- Carries the upright travel gearmotor of a stacker crane, and lets its drive chain be tightened.
- Datum: the midpoint between two hangers, in line with the motor's nominal axis. X is along the chain.
- Hangers: flat ends 130 long in X and 20 thick, centred 190 to either side and 33 toward the driven axle. The plate is joined under them.
- Motor foot: four M16 threads on a 120 (X) × 70 pattern, its centre 55 to one side.
- Chain adjustment: at least 20 mm in all.
- Load: about 49 kg of gearmotor. The chain pulls up to 9.7 kN along X, by its lower or its upper strand, 19 or 141 above the foot, and 65 to the other side of the datum.
- 20 needed a year, indoors.

Chain pull tries to roll the motor over, most of all when the upper strand is tight: 9.7 kN × 141 mm = 1.37 kN m. The foot stands off-centre, so the nearer side takes about two thirds of it as twist. The plate is 220 wide and 15 thick, and a pair of slots leaves 136 of that width. There the shear is roughly 95 MPa, under half of the 205 at which S355 yields in shear.

The plate is 430 long. It projects 15 mm past each hanger's outer face, which leaves a ledge for the weld.

Four slots replace round holes. They are 17.5 wide for M16 and 42 long, so the motor can move 24.5 mm along the chain. They end 29 mm from the plate's edges.

The slots lie along the pull, so only the bolts' grip holds the motor. The chain runs 55 + 65 = 120 mm from the foot's centre, and also turns the motor on the plate: 9.7 kN × 120 mm = 1.16 kN m. Pull and turning together ask 5.8 kN of friction at the worst bolt, or 58 kN of clamp at a friction of 0.1. The roll lifts at a bolt with up to 6 kN more, which makes 64 kN. An M16 bolt of class 8.8, tightened to 210 N m, gives about 80 kN, so it holds.

Outline and slots come off the laser in one cut, with corners of radius 10. Nothing needs machining, because the chain is set by sliding the motor, not by the accuracy of the holes.

The model, in OpenSCAD:

```openscad
// Motor plate.
// The travel gearmotor stands on it.

$fn = 96;

SLAT_Y = 190;
TRAVEL_Y = -55;
TRAVEL_FEET = [for (x = [-60, 60], y = [-35, 35]) [x, y]];
MOTOR_PLATE = [220, 2 * SLAT_Y + 50, 15];
CORNER_R = 10;
TRAVEL_SLOT = 42;
CLEARANCE_M16 = 17.5;

module rounded_rectangle(width, height, r) {
    offset(r = r)
        square([width - 2 * r, height - 2 * r], center = true);
}

module slot_overall(length, width) {
    hull()
        for (side = [-1, 1])
            translate([side * (length - width) / 2, 0])
                circle(d = width);
}

module motor_plate() {
    linear_extrude(height = MOTOR_PLATE[2])
        difference() {
            rounded_rectangle(MOTOR_PLATE[0], MOTOR_PLATE[1], CORNER_R);
            for (foot = TRAVEL_FEET)
                translate([foot[0], TRAVEL_Y + foot[1]])
                    slot_overall(TRAVEL_SLOT, CLEARANCE_M16);
        }
}

motor_plate();
```
